- Fixed half of the hinge that lets a drone's right-hand arm, as seen from in front of the nose, fold toward the tail.
- Datum: fold station on the arm's centre line; x outward, y toward the folding side, z up, mm.
- Inboard: arm root, 34 across, ends at x −34 with a 25 mm bore; M3 countersunk screws enter it from above and below at x −52.
- Outboard: tongue 34 high, 34.1 over the flanges of its bushes, on two 6 m6 × 16 pins at (0, 9), one above and one below. It turns 145° on a front arm, 75° on a rear one, and needs a stop at each end.
- The open tongue's stop face lies at x 8, y −17 to −12.
- From below: M10 × 1 lock knob at (11, 0), its head seating at z −29; keeper plate 2 thick with M3 screws at x −4.5 and 26.5; M4 ball plunger at x 19.3, ball down, but screwed in from above.
- Five leads run along the axis in a 17 mm sleeve.
- Load: 225 N upward, 345 outboard.
- 200 a year.

Pins, thread and stops must hold their places to each other, so this is one block of 7075, milled.

Two cheeks 34.2 mm apart take the tongue, 34.1 mm over its bushes, with 0.1 mm of play. They are 9.4 mm thick at the pins, and the upper one is 1.5 mm thinner toward its tip. The lower cheek's underside at z −26.5 holds the knob's thread, the plunger and the keeper's screws. A hole through the upper cheek lets a driver reach the plunger.

One side wall, 5.5 mm thick, does two jobs: its end at x 8 stops the open arm, and its inside stops a folded rear arm. The edge of the floor, at x −26.8, stops a front arm at 145°. One shape therefore serves front and rear.

A spigot 36 mm long is bonded into the root and screwed. Bored to 17 mm for the leads, it is the weakest section: 225 N × 0.379 m = 85 N m gives 72 MPa, far below what 7075 yields at.

CAD program (CadQuery, mm):

```python
"""Right fold clevis."""

import math
import cadquery as cq

FOLD_R = 362  # fold pins
M4_HOLE = 4.5
LEAD_IN = 0.5
CORNER = 4.2  # inside corners left by an 8 mm cutter
ARM = 34  # across the flats of the eight-cornered section
BOND_GAP = 0.05
ROOT_END_R = 328
ROOT_BORE = 25
ROOT_PIN_R = 310  # screws into the clevis's spigot
FOLD_ANGLES = {"front": 145, "rear": 75}  # the front arms lie along the flanks, the rear ones side by side behind the tail
PIVOT_Y = 9
PIVOT_D = 6
PIVOT_HOLE = PIVOT_D - 0.02
CLEVIS_W, CLEVIS_H = 36, 53
CLEVIS_BACK = ROOT_END_R - FOLD_R
CLEVIS_TIP, CLEVIS_TIP_W = 40, 22
CLEVIS_RAMP = (CLEVIS_H - CLEVIS_W) / 2 / math.tan(math.radians(30))  # the cheeks rise from the end at the arm root over this length
CLEVIS_STEP_X, CLEVIS_STEP = 8, 1.5  # the upper cheek is thinner toward its tip
CLEVIS_WALL, STOP_X = 5.5, 8  # the side wall; its end stops an open arm, and its inside a folded rear arm
CHEEK_GAP = 34.2
FULL_FOLD = math.radians(FOLD_ANGLES["front"])
CLEVIS_FLOOR = -((ARM / 2 - PIVOT_Y) - (CLEVIS_W / 2 - PIVOT_Y) * math.cos(FULL_FOLD)) / math.sin(FULL_FOLD)  # its edge stops a folded front arm
SPIGOT_LENGTH, SPIGOT_BORE = 36, 17
LOCK_X = 11
LOCK_THREAD = 10
RETAINER_SCREW_X = 15.5
DETENT_R = 8.3
PLUNGER = (4, 9, 2.5, 0.8)  # thread, length, ball, stroke


def over_and_under(half):
    return [*half, *((x, -y) for x, y in reversed(half))]


def mouth(floor, y, width):
    """The space between the cheeks, from its floor out past the tip, and from y over that width."""
    return (
        cq.Workplane("XY")
        .box(2 * CLEVIS_TIP - floor, width, CHEEK_GAP, centered=(False, False, True))
        .edges("|Y and <X")
        .fillet(CORNER)
        .translate((floor, y, 0))
    )


CLEVIS_SIDE = over_and_under([(CLEVIS_BACK, CLEVIS_W / 2), (CLEVIS_BACK + CLEVIS_RAMP, CLEVIS_H / 2), (2 * CLEVIS_TIP, CLEVIS_H / 2)])
RETAINER_SCREWS = [(LOCK_X + side * RETAINER_SCREW_X, 0) for side in (-1, 1)]

w, h, tip = CLEVIS_W / 2, CLEVIS_H / 2, CLEVIS_TIP_W / 2
plan = over_and_under([(CLEVIS_BACK, -w), (STOP_X + CLEVIS_WALL, -w), (CLEVIS_TIP, -tip)])
clevis = (
    cq.Workplane("XY", origin=(0, 0, -h))
    .polyline(plan)
    .close()
    .extrude(CLEVIS_H)
    .edges("|Z and (not <X) and (not >X)")
    .fillet(10)
    .edges("|Z and >X")
    .fillet(8)
)
clevis = clevis.intersect(cq.Workplane("XZ").polyline(CLEVIS_SIDE).close().extrude(CLEVIS_W, both=True))
clevis = clevis.cut(
    cq.Workplane("XY")
    .box(CLEVIS_TIP, CLEVIS_W, CLEVIS_STEP, centered=(False, True, False))
    .translate((CLEVIS_STEP_X, 0, h - CLEVIS_STEP))
)
clevis = clevis.cut(mouth(CLEVIS_FLOOR, CLEVIS_WALL - w, CLEVIS_W))
clevis = clevis.cut(mouth(STOP_X, -CLEVIS_W, 2 * CLEVIS_W))

spigot = (
    cq.Workplane("YZ", origin=(CLEVIS_BACK, 0, 0))
    .circle(ROOT_BORE / 2 - BOND_GAP)
    .extrude(-SPIGOT_LENGTH)
    .faces("<X")
    .edges()
    .chamfer(LEAD_IN)
)
clevis = clevis.union(spigot)
spigot_end = cq.Plane(origin=(CLEVIS_BACK - SPIGOT_LENGTH, 0, 0), xDir=(0, 1, 0), normal=(-1, 0, 0))
clevis = (
    clevis.copyWorkplane(cq.Workplane(spigot_end))
    .pushPoints([(0, 0)])
    .cskHole(SPIGOT_BORE, SPIGOT_BORE + 2, 90, SPIGOT_LENGTH - CLEVIS_BACK + CLEVIS_FLOOR + 1)
)

for z in (-1, 1):
    cheek = cq.Plane(origin=(0, PIVOT_Y, z * h), xDir=(1, 0, 0), normal=(0, 0, z))
    clevis = (
        clevis.copyWorkplane(cq.Workplane(cheek))
        .pushPoints([(0, 0)])
        .cskHole(PIVOT_HOLE, PIVOT_D + 2 * LEAD_IN, 90, h)
    )

clevis = clevis.cut(
    cq.Workplane("XY")
    .pushPoints([(LOCK_X, 0)])
    .circle(LOCK_THREAD / 2)
    .pushPoints([(LOCK_X + DETENT_R, 0)])
    .circle(PLUNGER[0] / 2)
    .pushPoints(RETAINER_SCREWS)
    .circle(3 / 2)
    .extrude(-h)
)
clevis = (
    clevis.copyWorkplane(cq.Workplane("XY", origin=(0, 0, h)))
    .pushPoints([(LOCK_X + DETENT_R, 0)])  # the plunger is driven through the upper cheek
    .hole(M4_HOLE, h)
    .pushPoints([(ROOT_PIN_R - FOLD_R, 0)])
    .hole(3)
)

result = clevis
```
